This arm carries one motor of a 174 g folding quadcopter and gives it one of its four standing points, outboard of the motor. Datum: hinge axis and ground; x runs to the motor, y outward.

- Hinge: post 5 mm, shim below at z 32.3, rubber ring above at z 38.7. Swing 125°. A spring nose, 3.6 high and 2 in radius, must hold both ends; free, its tip lies 5.55 from the axis.
- Motor: at x 77, y 5, seat z 32.3. Base 13.2 across, three M1.6 on a 10 mm circle. The 19.4 mm bell starts 3.3 above the seat. Thrust 0.8 N.
- Stops: body wall at x 74, y -5.3 when folded; a wall 9.3 outside the axis when open.
- Folded, another rotor lies below, up to z 27.8.
- Inside: three 0.75 mm wires, and a 22 × 5 mm light board that shines outward, with two 0.45 mm wires of its own.
- Below: a 1 mm cover closes the arm, held by two 1.4 mm screws at x 21 and 60, y 5.3.

Make 100,000 a year, with two mould slides at most.

The arm has to be light, hold wires and reach the ground, so I mould it in ABS as a channel that is open below, with 1.15 mm walls. It is 8 mm wide, and its underside at z 28.2 clears the folded rotor. Thrust gives 0.8 N × 64 mm = 51 N mm near the eye, over a section modulus of about 20 mm³: under 3 MPa.

The eye is 6.4 mm in radius. Two notches, 0.55 deep, take the spring nose at 0 and 125°, and the eye's wall is thickened to 1.5 mm there, which leaves about 1 mm behind them. The wires leave through a window that runs up from the bottom edge, so it needs no slide. The light's window does the same.

The motor sits in a cup 3 mm deep, screwed from below. A small round bumper on the cup meets the body when folded.

The leg runs down to z 0. One slide hollows it from the hinge side and the other forms the recess in its outer face.

CAD program (CadQuery, mm):

```python
"""Rear right arm. It is built as the left one, with y outward, and then mirrored: in the result, outward is -y."""

from math import atan2, cos, radians, sin, tan
import cadquery as cq

DRAFT = 1.0
RIB_DRAFT = 0.6
PILOT = {1.4: 1.1, 1.7: 1.35, 2: 1.6}  # thread-forming screw: its pilot hole
CLEAR = {1.4: 1.6, 1.6: 1.8, 1.7: 1.9}  # its clearance hole
BOSS = {1.4: 3.2, 1.7: 3.8}  # its boss
EYE_BORE = 5.15
HUB_D = 7.3
EYE_R = 6.4
EYE_WALL = 1.5
NOTCH_R, NOTCH_DEPTH = 1.8, 0.55  # detent and O-ring hold 0.15 N m, which is 2 N at the motor
LEAF_W = 3.6
WINDOW_AT, WINDOW_W, WINDOW_H = 208, 5.4, 3.5  # where the wires leave the eye
ARM_WALL = 1.15
CUP_R = 9.9
WELL_R = 8.7
BUMPER_R = 1.2
FLOOR_DROP = 3  # from the cup's rim to the motor's seat
REAR_ARM = dict(
    swing=125, motor=(77, 5), outer=9.3, inner=1.3, root=(32.3, 38.7), rim=35.3, screws=[(21, 5.3), (60, 5.3)],
    top=[(-12, 38.7), (13.2, 38.7), (14.2, 40.5), (62, 40.5, 12), (67.4, 38.6, 3), (69.6, 35.3), (100, 35.3)],
    bottom=[(-12, 32.3), (13.2, 32.3), (14.4, 28.2), (100, 28.2)], bumper=(-2.98, -9.1))
LEG_SIDE = [(82.6, 33), (85.4, 34), (90.6, 28.7, 1.5), (89.9, 21.4), (87.5, 0, 0.7), (84.9, 0, 0.7), (84, 23, 4), (82.3, 27)]
LEG_PANEL = [(1.15, -1), (3.1, 21.2)]  # half widths of the recess in its outer face
LEG_FRONT = [(1.75, -0.1), (3.6, 21.4), (3.8, 28.2), (3.6, 34)]  # half widths
LENS = [(24.3, 28.2), (29.5, 34.8, 4), (49.5, 34.8, 6), (53.5, 28.2)]  # window of the arm light
BELL_D = 19.4
MOUNT_R = 5
MOUNT_ANGLES = (60, 180, 300)
SIDE, FRONT = "XZ", "YZ"  # SIDE is extruded toward -y, FRONT toward +x


def across(half):
    """A half section in a >= 0, closed by its mirror image."""
    return half + [(-c[0], *c[1:]) for c in half[::-1] if c[0]]


def polar(r, angle, at=(0, 0)):
    return at[0] + r * cos(radians(angle)), at[1] + r * sin(radians(angle))


def span(a0, a1, b0, b1, r=0):
    return [(a0, b0, r), (a1, b0, r), (a1, b1, r), (a0, b1, r)]


def oblong(a, b, long, wide, r=0):
    return span(a - long / 2, a + long / 2, b - wide / 2, b + wide / 2, r)


def closed(line, level):
    """An open side line, closed at a level above or below it."""
    return line + [(line[-1][0], level), (line[0][0], level)]


def outline(corners, level, inset=0.0, on="XY"):
    """The closed wire through rounded corners, moved in by inset, at a level of the plane."""
    spots = [cq.Vector(*c[:2]) for c in corners]
    sense = 1 if sum(p.cross(q).z for p, q in zip(spots, spots[1:] + spots[:1])) > 0 else -1
    turns = []
    for k, spot in enumerate(spots):
        a, b = (spot - spots[k - 1]).normalized(), (spots[(k + 1) % len(spots)] - spot).normalized()
        tip = spot + cq.Vector(-a.y - b.y, a.x + b.x) * (sense * inset / (1 + a.dot(b)))
        turn = atan2(a.cross(b).z, a.dot(b)) * sense
        r = max(corners[k][2] - (inset if turn > 0 else -inset), 0.2) if any(corners[k][2:]) else 0
        run = r * tan(abs(turn) / 2)
        turns.append((tip - a * run, tip + (b - a).normalized() * (r / cos(turn / 2) - r) if r else None, tip + b * run))
    wire = cq.Workplane(on).workplane(offset=level).moveTo(turns[0][0].x, turns[0][0].y)
    for (start, middle, end), following in zip(turns, turns[1:] + turns[:1]):
        if middle is not None:
            wire = wire.threePointArc((middle.x, middle.y), (end.x, end.y))
        if (following[0] - end).Length > 1e-6:
            wire = wire.lineTo(following[0].x, following[0].y)
    return wire.close()


def prism(corners, start, end, inset=0.0, on="XY"):
    return outline(corners, start, inset, on).extrude(end - start)


def drafted(corners, start, end, inset=0.0, draft=DRAFT, on="XY"):
    """An extrusion that has its size at start and narrows toward end."""
    lean = abs(end - start) * tan(radians(draft))
    wires = [outline(corners, start, inset, on).val(), outline(corners, end, inset + lean, on).val()]
    return cq.Workplane(obj=cq.Solid.makeLoft(wires, True))


def rib(corners, root, tip):
    """A rib that has its size at the tip."""
    return drafted(corners, tip, root, draft=-RIB_DRAFT)


def peg(a, b, root, tip, d, draft=RIB_DRAFT):
    """A boss, or the core pin of a hole, that has its size at the tip."""
    base = cq.Plane(origin=(a, b, root), xDir=(1, 0, 0), normal=(0, 0, 1 if tip > root else -1))
    high = abs(tip - root)
    cone = cq.Solid.makeCone(d / 2 + high * tan(radians(draft)), d / 2, high)
    return cq.Workplane(obj=cone.moved(base.location))


def bore(a, b, start, end, d):
    return cq.Workplane("XY", origin=(a, b, start)).circle(d / 2).extrude(end - start)


def lead_in(a, b, mouth, way, d, size=0.3):
    """The chamfer at the mouth of a hole that runs that way."""
    return peg(a, b, mouth - way * 0.01, mouth + way * (size + 0.1), d - 0.2, 45)


def cored_pilot(a, b, mouth, room, screw):
    """A tapered pilot that runs up to the wall of the room, so that no sink shows over its boss."""
    pin = peg(a, b, mouth + 12, mouth, PILOT[screw] + 0.05, -RIB_DRAFT)
    return [one(pin.intersect(room)), lead_in(a, b, mouth, 1, PILOT[screw], 0.25)]


def one(shape):
    """The largest solid of what a boolean gives."""
    return cq.Workplane(obj=max(shape.solids().vals(), key=lambda s: s.Volume()))


LEAN = tan(radians(DRAFT))


def arm_plan(arm):
    x, y = arm["motor"]
    reach = CUP_R * 2 ** 0.5
    cup = [(x - reach + y - arm["inner"], arm["inner"], 7), (x, y - reach, CUP_R), (x + reach, y, CUP_R), (x, y + reach, CUP_R), (x - reach + arm["outer"] - y, arm["outer"], 7)]
    on_tangent = lambda angle, level: ((EYE_R - level * sin(radians(angle))) / cos(radians(angle)), level)
    return cup + [(*on_tangent(130, arm["outer"]), 4), (*polar(EYE_R * 2 ** 0.5, 175), EYE_R), (*polar(EYE_R * 2 ** 0.5, 265), EYE_R), (*on_tangent(310, arm["inner"]), 8)]


def arm_base(arm):
    return arm["bottom"][-1][1]


def arm_walls(arm, inset, low, high):
    return drafted(arm_plan(arm), low, high, inset + (low - arm["root"][0]) * LEAN)


def under_arm(arm):
    """All that lies under the arm's bottom line."""
    return prism(closed(arm["bottom"], -20), -30, 30, on=SIDE)


def arm_room(arm, depth):
    """The channel inside an arm, open below, which ends under the motor's seat."""
    seat = arm["rim"] - FLOOR_DROP
    room = arm_walls(arm, depth, arm_base(arm) - 1, 45).intersect(prism(closed(arm["top"], -20), -30, 30, depth, SIDE))
    return one(room.cut(peg(*arm["motor"], 50, seat - depth, 2 * (CUP_R + 0.2 + depth))))


def eye_lining(arm):
    """What thickens the eye's wall behind the detent notches."""
    low, high = arm["root"]
    sector = prism([(0, 0), polar(20, 130), polar(20, 210), polar(20, 290)], 0, 50)
    lining = bore(0, 0, low - 1, high - 0.5, 2 * EYE_R - 1).intersect(sector)
    return one(lining.cut(peg(0, 0, low - 1, high, 2 * (EYE_R - EYE_WALL) - 0.15)))


def arm_notches(arm):
    """Openings that run up from the bottom edge: the wires' window, and the light's."""
    window = drafted(span(4, 9, -WINDOW_W / 2, WINDOW_W / 2), arm["root"][0] - 1, arm["root"][0] + WINDOW_H).rotate((0, 0, 0), (0, 0, 1), WINDOW_AT)
    light = prism([(LENS[0][0] - 0.8, LENS[0][1] - 1), *LENS[1:3], (LENS[3][0] + 0.6, LENS[3][1] - 1)], -arm["outer"] - 2, -arm["outer"] + 2, on=SIDE)
    return [window, light]


def cover_level(arm, x):
    """The height of the arm's bottom at one of the cover's screws."""
    return arm["bottom"][0][1] if x < arm["bottom"][1][0] else arm_base(arm)


def leg():
    y = REAR_ARM["motor"][1]
    return one(prism(LEG_SIDE, -20, 20, on=SIDE).intersect(prism([(y + a, z) for a, z in across(LEG_FRONT)], 70, 100, on=FRONT)))


def leg_channel(start):
    """The hollow behind the leg, drawn by a slide that comes from start."""
    y = REAR_ARM["motor"][1]
    section = [(y + a, z) for a, z in across([(0.9, 4), (2.5, 21.4), (2.6, 26.5)])]
    channel = drafted(section, 82, 89, on=FRONT).union(prism(section, start, 82, on=FRONT))
    return one(channel.intersect(prism([(start, 0), (85.8, 0), (88.8, 28), (start, 28)], -20, 20, on=SIDE)))


def leg_panel():
    panel = prism([(REAR_ARM["motor"][1] + a, z) for a, z in across(LEG_PANEL)], 80, 110, on=FRONT)
    return one(panel.intersect(prism([(86.95, -1), (89.5, 22), (110, 22), (110, -1)], -20, 20, on=SIDE)))


def leg_pockets():
    """The slot in the leg's shoulder, and a pocket under the motor that cores it out."""
    y = REAR_ARM["motor"][1]
    return [drafted(oblong(88.3, y, 1.3, 2.2, 0.5), 34, 27.7), drafted(span(83.3, 85.3, y - 2.4, y + 2.4, 0.5), 33, 27.7)]


def build_arm(arm):
    (mx, my), (low, high), rim = arm["motor"], arm["root"], arm["rim"]
    seat = rim - FLOOR_DROP
    inside = arm_room(arm, ARM_WALL / 2)
    shell = (
        arm_walls(arm, 0, arm_base(arm), max(z for _, z, *_ in arm["top"]))
        .clean()
        .faces(">Z").edges().fillet(0.9)
        .intersect(prism(closed(arm["top"], -20), -30, 30, on=SIDE))
        .cut(arm_room(arm, ARM_WALL))
        .union(eye_lining(arm))
        .union(peg(0, 0, high - 0.5, low, HUB_D))
        .cut(under_arm(arm))
    )
    for notch in arm_notches(arm):
        shell = shell.cut(notch)

    # bore of the hinge, and the detent's notches for folded and for open
    shell = shell.cut(peg(0, 0, low, high, EYE_BORE)).cut(lead_in(0, 0, low, 1, EYE_BORE + 0.1))
    for angle in (270, 270 - arm["swing"]):
        shell = shell.cut(peg(*polar(EYE_R - NOTCH_DEPTH + NOTCH_R, angle), high + 1, high - LEAF_W - 0.4, 2 * NOTCH_R, DRAFT))

    bumper = drafted(oblong(mx + arm["bumper"][0], my + arm["bumper"][1], 2 * BUMPER_R, 2 * BUMPER_R, BUMPER_R), arm_base(arm), rim, draft=RIB_DRAFT)
    shell = shell.union(bumper.cut(bore(mx, my, 0, 50, 2 * CUP_R - 1.2)))  # folding stop

    shoulder = drafted(span(LEG_SIDE[-1][0], mx + CUP_R, my - 3.8, my + 3.8), arm_base(arm), seat - 0.5, draft=-DRAFT)
    shell = shell.union(leg()).union(shoulder.intersect(inside))
    for hollow in (leg_panel(), leg_channel(80), *leg_pockets()):
        shell = shell.cut(hollow)

    # the motor's well, its screws, and holes for its shaft and wires
    shell = shell.cut(peg(mx, my, rim + 1, seat, 2 * WELL_R)).cut(peg(mx, my, rim + 8, rim, BELL_D + 0.8))
    for a in MOUNT_ANGLES:
        shell = shell.cut(bore(*polar(MOUNT_R, a, (mx, my)), seat - 2, seat, CLEAR[1.6]))
    shell = shell.cut(bore(mx, my, seat - 2, seat, 4.8))
    shell = shell.cut(prism(oblong(mx - 7.6, my, 1.9, 4, 0.6), seat - 2, seat))

    # bosses for the cover
    for x, y in arm["screws"]:
        mouth = cover_level(arm, x) + 2.3
        shell = shell.union(one(peg(x, y, 45, mouth, BOSS[1.4]).intersect(inside)))
        shell = shell.union(one(rib(span(x - 0.5, x + 0.5, y, y + 6), 45, mouth + 0.2).intersect(inside)))
        for tool in cored_pilot(x, y, mouth, arm_room(arm, ARM_WALL + 0.1), 1.4):
            shell = shell.cut(tool)
    return shell


part = build_arm(REAR_ARM)

result = part.mirror("XZ")
```
